- Shaft of a frameless 750 W servo motor that drives a gear directly: 2.4 Nm, 7.2 Nm peak, 3000 rpm, both directions.
- Datum: motor-side face of the front bearing; distances toward the motor are positive.
- Gear to drive: 85 teeth, module 1, 15° left-hand helix, from -37 to -23; centre distance 52.8 mm, ratio 5:1.
- Front bearing 6004, -12 to 0; rear bearing 6002, 84 to 93.
- Magnet rotor: bore 20.04 mm, 13 to 63, glued.
- Brake hub: bore 12 mm, 4 mm key, 100 to 118, 2.5 Nm.
- Encoder hub: bore 10 mm, 3 mm key, 129 to 145; closed by a cap at 147.
- The front bearing is fitted from the gear end.
- Grease at the gear, dry elsewhere. 120 a year.

A 5:1 ratio against 85 teeth needs 17. At module 1 that pinion is too small to bore and key safely, so I cut it on the shaft. This makes the whole shaft 16MnCr5: turned, hobbed, case-hardened and ground on its seats.

The pinion's tip is 19.6 mm, so the 20 mm front bearing slips over it. Behind the teeth a 14.5 mm neck, below their 15.1 mm root, lets the hob run out. The neck is the weak section: the peak tooth force, 874 N across the shaft 18 mm away and 219 N along it at 8.8 mm radius, gives up to 16.5 Nm / 299 mm³ = 55 N/mm² in bending.

From a 26 mm collar between front bearing and rotor, the shaft steps down to 20, 15, 12 and 10 mm. All but the front bearing slide on from the rear, and rotor, rear bearing and brake hub each stop on a shoulder. The teeth run 1 mm past the gear at both ends, so full contact doesn't hang on exact axial position.

The model, in FreeCAD:

```python
"""Rotor shaft. z runs toward the gear and the brief's datum is at z = 199, so a distance d in the brief lies at z = 199 - d."""

import math
import FreeCAD as App
import Part
from FreeCAD import Vector

HELIX, BACKLASH = 15, 0.16
FIRST = (1, 17)
LID_FACE = 196
FIRST_FACE = (222, 236)
BOTH = (-1, 1)
LEAD_IN = 0.5


def steps(sizes):
    """Corners (r, z) of a turned outside, given as z, diameter, z, diameter ... z. Its edges get lead-ins."""
    zs, rs, corners = sizes[0::2], [d / 2 for d in sizes[1::2]], []
    for k, r in enumerate(rs):
        lead = [LEAD_IN if not 0 <= j < len(rs) or r - rs[j] > 2 * LEAD_IN else 0 for j in (k - 1, k + 1)]
        corners += [(r - lead[0], zs[k]), (r, zs[k] + lead[0]), (r, zs[k + 1] - lead[1]), (r - lead[1], zs[k + 1])]
    return list(dict.fromkeys(corners))


def turned(outside):
    """The half section of a turned piece."""
    corners = [(0, outside[0])] + steps(outside) + [(0, outside[-1]), (0, outside[0])]
    return Part.Face(Part.makePolygon([Vector(r, 0, z) for r, z in corners]))


KEYS = {10: (3, 3, 1.8), 12: (4, 4, 2.5)}  # DIN 6885: width, height, depth in the shaft


def keyseat(d, z, length):
    """In a shaft, toward +x."""
    width, height, depth = KEYS[d]
    x, r = d / 2 - depth, width / 2
    low, high = z - length / 2 + r, z + length / 2 - r
    slot = Part.Wire([
        Part.LineSegment(Vector(x, r, low), Vector(x, r, high)).toShape(),
        Part.Arc(Vector(x, r, high), Vector(x, 0, high + r), Vector(x, -r, high)).toShape(),
        Part.LineSegment(Vector(x, -r, high), Vector(x, -r, low)).toShape(),
        Part.Arc(Vector(x, -r, low), Vector(x, 0, low - r), Vector(x, r, low)).toShape(),
    ])
    return Part.Face(slot).extrude(Vector(height, 0, 0))


BEARINGS = {"6004": (20, 42, 12)}
M5_FIT = 0.01
SPIGOT_H = 3
STATOR, BRAKE_BACK, ENCODER_BACK, REAR_WALL = (136, 186), 72, 52, 115


def teeth(module, count, hand, z0, z1, middle, phase=0):
    """A helical involute gear from z0 to z1; at z = middle a tooth stands phase pitches from +x."""
    slant = math.radians(HELIX)
    r, pressure = module * count / 2 / math.cos(slant), math.atan(math.tan(math.radians(20)) / math.cos(slant))
    base, root, tip = r * math.cos(pressure), r - 1.25 * module, r + module
    involute = lambda a: math.tan(a) - a
    half = lambda at: (math.pi / 2 - BACKLASH / 2 / module) / count + involute(pressure) - involute(math.acos(min(base / at, 1)))
    twist = hand * math.tan(slant) / r
    spot = lambda at, a: Vector(at * math.cos(a), at * math.sin(a), z0)
    edges = []
    for k in range(count):
        a, pitch = 2 * math.pi * (k + phase) / count + twist * (z0 - middle), 2 * math.pi / count
        flanks = [[spot(at, a + s * half(at)) for at in (root, r, tip)] for s in BOTH]
        edges += [Part.Arc(*flanks[0]).toShape(), Part.LineSegment(flanks[0][2], flanks[1][2]).toShape(),
                  Part.Arc(*flanks[1][::-1]).toShape(),
                  Part.LineSegment(flanks[1][0], spot(root, a + pitch - half(root))).toShape()]

    spine = Part.Wire([Part.LineSegment(Vector(0, 0, z0), Vector(0, 0, z1)).toShape()])
    helix = Part.makeHelix(2 * math.pi / abs(twist), z1 - z0, r, 0, hand < 0)
    helix.translate(Vector(0, 0, z0))
    sweep = Part.BRepOffsetAPI.MakePipeShell(spine)
    sweep.setAuxiliarySpine(Part.Wire(helix.Edges), True, 0)
    sweep.add(Part.Wire(edges))
    sweep.build()
    sweep.makeSolid()
    return sweep.shape()


FIRST_PINION = (FIRST_FACE[0] - 1, FIRST_FACE[1] + 1)
FRONT_BEARING = LID_FACE + SPIGOT_H
BRAKE_HUB = (81, 99)
ROTOR_SHAFT = (ENCODER_BACK + 1, 9.98, BRAKE_BACK + 2, 12 + M5_FIT, BRAKE_HUB[1], 15 + M5_FIT, REAR_WALL, 20, STATOR[1], 26,
               FRONT_BEARING, 20 + M5_FIT, FRONT_BEARING + BEARINGS["6004"][2], 14.5, FIRST_PINION[0])
ENCODER_KEY = (10, 62, 10)
BRAKE_KEY = (12, 90, 14)

part = turned(ROTOR_SHAFT[:-1] + (FIRST_PINION[0] + 2,)).revolve(Vector(0, 0, 0), Vector(0, 0, 1), 360)
part = part.cut(keyseat(*ENCODER_KEY))
part = part.cut(keyseat(*BRAKE_KEY))
part = part.fuse(teeth(*FIRST, 1, *FIRST_PINION, sum(FIRST_FACE) / 2))

result = part.removeSplitter()
Part.show(result)
```
